This body is the turning base of a small robot arm. It holds the base drive and carries the shoulder on its side. Depths are from its front face, where the drive's output comes out.

- Drive: a 90 mm head rests on a shoulder 18 mm deep, held by eight M3 screws on an 83 mm circle. Behind it a 76 mm body needs centring. The rest, with its board and wires, reaches 115 mm deep and is up to 76 mm across.
- Side joint: its axis crosses the drive's axis squarely at 69 mm. A rim 76 mm across enters to 50 mm from the drive's axis. Eight radial M4 screws sit 55 mm from that axis, and a 4 mm dowel at 32.5 mm radius sets the angle.
- A rubber band, 90 mm bore and 11.5 mm wide, covers those screws.
- Rear: a 96 mm cap with an 89.9 mm spigot, 11 mm long, meets the body at 123 mm. Three radial M3 screws hold it, 4.8 mm from the joint.
- Wires pass from drive to side joint.
- Load: 72 N m at either joint.
- 150 a year, indoors.

Two joints at right angles and a path for wires call for a hollow T. I sand cast it in A356 with one core. At this volume a die would not pay back, and milling from solid would cut away most of the metal.

The barrel is 96 mm outside, to match the cap, and 88 mm inside. Its 4 mm wall is near the least that sand casting fills reliably. Only the ends and the stub are machined. In the barrel, a 90.5 mm recess takes the drive's head, a 76 mm bore from 18 to 29 mm deep centres the drive, and a 90 mm mouth takes the cap.

The side stub is 95 mm across and ends in a 92 mm neck. Its 76 mm socket leaves an 8 mm wall, enough to sink the M4 heads. The neck's smaller diameter gives the band its seat. A 54 mm window in the socket's floor passes the wires and leaves metal for the dowel at 32.5 mm radius. Chamfers lead in the drive and the cap's seal.

CAD program (CadQuery, mm):

```python
"""Base housing."""

import cadquery as cq

SEAM = 1  # running gap between two links
EDGE = 0.5  # lead-in chamfer
SINK = 0.2  # a countersunk head lies this far under its face
barrel, stub, cap, neck = 96, 95, 8, 92
core, chamber, window, cap_seat, cap_spigot = 88, 78, 54, 90, 11
rim, rim_high, link_m, link_n, link_start, dowel, dowel_r = 76, 12, 4, 8, 22.5, 4, 32.5
m, ring_n, ring_pcd, ring_screw, head, head_deep, seat_deep = 3, 8, 83, 20, 90, 18, 29
main = (60, 76, 8)
main_deep, ring_thick = 6.5, 3
CAP_ANGLE = 60
# the stack along the axis, from the output inward
shoulder = barrel / 2 + SEAM  # from a barrel's axis to the neck on its stub
offset = shoulder + rim_high + SEAM  # and to the next housing's front face
link_z = SEAM + rim_high / 2
ring_z = -main_deep + ring_thick
front, back = 69, 62
PITCH = {3: 0.5, 4: 0.7}
CLEAR = {3: 3.4, 4: 4.5}
SUNK_HEAD = 2.24  # times the thread, ISO 10642

rear_face = -(front + back - cap)
# The frame of the output flange that sits in this housing's stub.
mate = cq.Location((offset, 0, -front), (0, 1, 0), -90)


def spokes(count, diameter, z, start=0):
    """Places round a cylinder; each one's z points radially outward."""
    return [
        cq.Location((0, 0, 0), (0, 0, 1), start + 360 * k / count)
        * cq.Location((diameter / 2, 0, z), (0, 1, 0), 90)
        for k in range(count)
    ]


def clearance(body, places, m, depth):
    """Countersunk clearance holes."""
    sink = round(SUNK_HEAD * m + 2 * SINK, 2)
    for place in places:
        plane = cq.Plane(place * cq.Location((0, 0, EDGE)))
        body = body.copyWorkplane(cq.Workplane(plane)).cskHole(CLEAR[m], sink + 2 * EDGE, 90, depth + EDGE)
    return body


def on_stub(diameter, length):
    return cq.Workplane("YZ", origin=(0, 0, -front)).circle(diameter / 2).extrude(length)


def housing_room():
    """The cored hollow of a housing."""
    recess, seat, mouth = head + 0.5, main[1], cap_seat
    bore = (
        cq.Workplane("XZ")
        .moveTo(0, 1)
        .lineTo(recess / 2, 1)
        .lineTo(recess / 2, -head_deep)
        .lineTo(seat / 2, -head_deep)
        .lineTo(seat / 2, -seat_deep)
        .lineTo(core / 2 - 2, -seat_deep)
        .tangentArcPoint((core / 2, -seat_deep - 2), relative=False)
        .lineTo(core / 2, rear_face + cap_spigot + 1)
        .lineTo(mouth / 2, rear_face + cap_spigot + 1)
        .lineTo(mouth / 2, rear_face - 1)
        .lineTo(0, rear_face - 1)
        .close()
        .revolve(360, (0, 0, 0), (0, 1, 0))
    )
    return on_stub(chamber, core / 2 - 0.5).union(on_stub(window, offset)).union(bore)


# Neck and socket that take an output flange
lip = offset - SEAM
socket = (
    cq.Workplane("XZ", origin=(0, 0, -front))
    .polyline([
        (shoulder, 0),
        (shoulder, neck / 2),
        (lip - EDGE, neck / 2),
        (lip, neck / 2 - EDGE),
        (lip, rim / 2 + EDGE),
        (lip - EDGE, rim / 2),
        (offset - rim_high, rim / 2),
        (offset - rim_high, 0),
    ])
    .close()
    .revolve(360, (0, 0, 0), (1, 0, 0))
)

# sand cast, bored at both ends and at the stub
housing = (
    cq.Workplane("XY")
    .circle(barrel / 2)
    .extrude(rear_face)
    .union(on_stub(stub, shoulder))
    .union(socket)
    .cut(housing_room())
)

for d, z in ((cap_seat, rear_face), (main[1], -head_deep)):  # lead-ins for the cap's O-ring and the gear case
    inward = EDGE if z < -seat_deep else -EDGE
    lead_in = (
        cq.Workplane("XZ")
        .polyline([(0, z), (d / 2 + EDGE, z), (d / 2, z + inward), (0, z + inward)])
        .close()
        .revolve(360, (0, 0, 0), (0, 1, 0))
    )
    housing = housing.cut(lead_in)

# ring screws
thread = ring_screw - head_deep - ring_z + 1
for d, depth in ((m - PITCH[m], thread + 2 * PITCH[m]), (m, thread)):
    housing = (
        housing.copyWorkplane(cq.Workplane("XY", origin=(0, 0, -head_deep)))
        .polarArray(ring_pcd / 2, 180 / ring_n, 360, ring_n)
        .hole(d, depth)
    )

# cap screws
cap_places = spokes(3, barrel, rear_face + 1.6 * m, CAP_ANGLE)  # outside the O-ring
housing = clearance(housing, cap_places, m, (barrel - cap_seat) / 2 + 0.5)

# link screws
link_places = [mate * place for place in spokes(link_n, neck, link_z, link_start)]
housing = clearance(housing, link_places, link_m, (neck - rim) / 2 + 0.5)

# dowel
housing = housing.cut(
    cq.Workplane("YZ", origin=(offset - rim_high, dowel_r, -front))
    .circle((dowel + 0.05) / 2)
    .extrude(-7)
)

result = housing
```
